- Closes the conduit hub opening in the top wall of an outdoor switch box when no hub is fitted. The installer removes it to fit one.
- Datum: centre of the opening, on the wall's outer face.
- Opening: 44 mm diameter. A raised rim around it is 53 mm across at its foot, 50 mm at its top and 1.5 mm high.
- Fixing points in the wall: four M4 threads on 58 x 50 mm. Pan heads are 8 mm across.
- The wall is flat for 34.6 mm from the centre toward the back (along the 50 mm direction), and for more than 45 mm the other way and to both sides.
- Rain falls straight on it. No gasket is wanted.
- 60,000 a year, low cost.

The cap has to lie flat on the wall yet pass over a 1.5 mm rim, so it is a plate with a raised middle. I stamp it from 1.2 mm galvanised steel, pierced, domed and blanked, then paint it.

The dome rises 2.5 mm, which leaves 1 mm above the rim. Its hollow is 59 mm across at the foot, 3 mm clear of the rim all round. Water that creeps under the flat border therefore meets the rim before the opening, and the dome sheds what lands on it.

The plate is 74 x 68 mm. Its 34 mm half-width stays on the 34.6 mm of flat wall toward the back. Four 4.5 mm holes match the threads. They lie 38.3 mm from the centre, so an 8 mm screw head clears the dome's foot by 4.8 mm and seats on flat sheet. The corners have a 7 mm radius.

The part in build123d (millimetres):

```python
"""Hub cap."""

from build123d import *

T = 1.2
HUB_SCREWS = (58, 50)
CAP_DOME, CAP_RISE = 54, 2.5


def emboss(plane, d, h, t):
    """Raises a round boss from the face of a sheet that lies in this plane."""
    for depth, mode in ((0, Mode.ADD), (-t, Mode.SUBTRACT)):
        add(Solid.make_cone(d / 2 + h, d / 2, h, plane.offset(depth)), mode=mode)


with BuildPart() as cap:
    with BuildSketch():
        RectangleRounded(HUB_SCREWS[0] + 16, HUB_SCREWS[1] + 18, 7)
        with GridLocations(*HUB_SCREWS, 2, 2):
            Circle(2.25, mode=Mode.SUBTRACT)
    extrude(amount=T)
    emboss(Plane.XY.offset(T), CAP_DOME, CAP_RISE, T)

result = cap.part
```
